- Parts the cold room from the hot one in a small air conditioner's tray. Air and water must not pass.
- Datum: middle of the tray's floor, at the partition.
- The aluminium tray is 237 wide inside, with 1.5 inside radius where floor meets walls.
- A lid closes at 132.5 above the floor. Its lining of soft foam is 3 thick, and is to be squeezed to 2.
- A 6 mm pipe crosses at 10 left, 113.5 up, and a 2 mm tube at 10 left, 93.5 up. Both belong to a circuit that is brazed and charged beforehand and comes in from above in one piece.
- Cables cross at 100 left (three, 4, 3 and 3 mm thick) and 80 right (one of 5 mm), 108.5 up, at each place through a grommet of 12 mm bore for a 16 mm hole.
- 300 a year.

The refrigerant circuit is closed before it reaches the tray, so its pipes can't be threaded through holes. They need a slot that is open at the top. I make it 10 mm wide and start it 86.5 mm up, 7 mm below the lower tube's centre; mastic fills it once the pipes lie in it.

The rest is a flat sheet of 1.5 mm 5052, laser cut. It is 236.8 mm wide, which leaves 0.1 mm a side, and its lower corners have the tray's own 1.5 mm radius, so the gap stays small enough to seam-weld along floor and walls. That weld makes it watertight.

The top edge ends 130.5 mm up, where it presses into the lid's foam. Two 16 mm holes take the cable grommets. By themselves the grommets' 12 mm bores would stay open round the cables, by about 86 mm² on the left and 93 mm² on the right, and air would pass there. So the slot's mastic fills both bores too, pressed in round and between the cables once they are drawn through. The model below has only the sheet; all the mastic goes in at assembly.

The part in CadQuery (millimetres):

```python
"""Divider. Parts the cold room from the hot one, seam-welded to the floor and both walls. The brazed circuit is lowered into its slot."""

import cadquery as cq

THIN = 1.5
GASKET_GAP = 2
MODULE_W = 240
CLIMATE_H = 134
COIL_AXIS = 65
EVAPORATOR_X = -13
PIPE_SLOT = 10
RISING = (True, False)
SIDES = (1, -1)


def grid(dx, dy, x=0, y=0):
    """The corners of a rectangle, or the ends of a line where one side is 0."""
    return [(x + i * dx / 2, y + j * dy / 2) for i in (SIDES if dx else (0,)) for j in (SIDES if dy else (0,))]


DIVIDER_H = CLIMATE_H - THIN - GASKET_GAP
LEAD_AT, GROMMET_D = grid(180, 0, -10, 110), 16  # through the divider; mastic fills the grommets round the cables
TUBE_Z = [COIL_AXIS + 20 * k - 50 for k in range(6)]
TUBE_OFF = -3
PIPE_X, PIPE_SLOT_Z = EVAPORATOR_X - TUBE_OFF, TUBE_Z[4] - 7

holes = (
    cq.Workplane("XZ")
    .pushPoints([(x, z - THIN) for x, z in LEAD_AT])
    .circle(GROMMET_D / 2)
    .extrude(-THIN)
)
slot = (
    cq.Workplane("XZ", origin=(PIPE_X, 0, PIPE_SLOT_Z - THIN))
    .rect(PIPE_SLOT, DIVIDER_H, centered=RISING)
    .extrude(-THIN)
)
divider = (
    cq.Workplane("XZ")
    .rect(MODULE_W - 2 * THIN - 0.2, DIVIDER_H, centered=RISING)
    .extrude(-THIN)
    .edges("|Y and <Z")
    .fillet(THIN)
    .cut(holes)
    .cut(slot)
)

result = divider
```
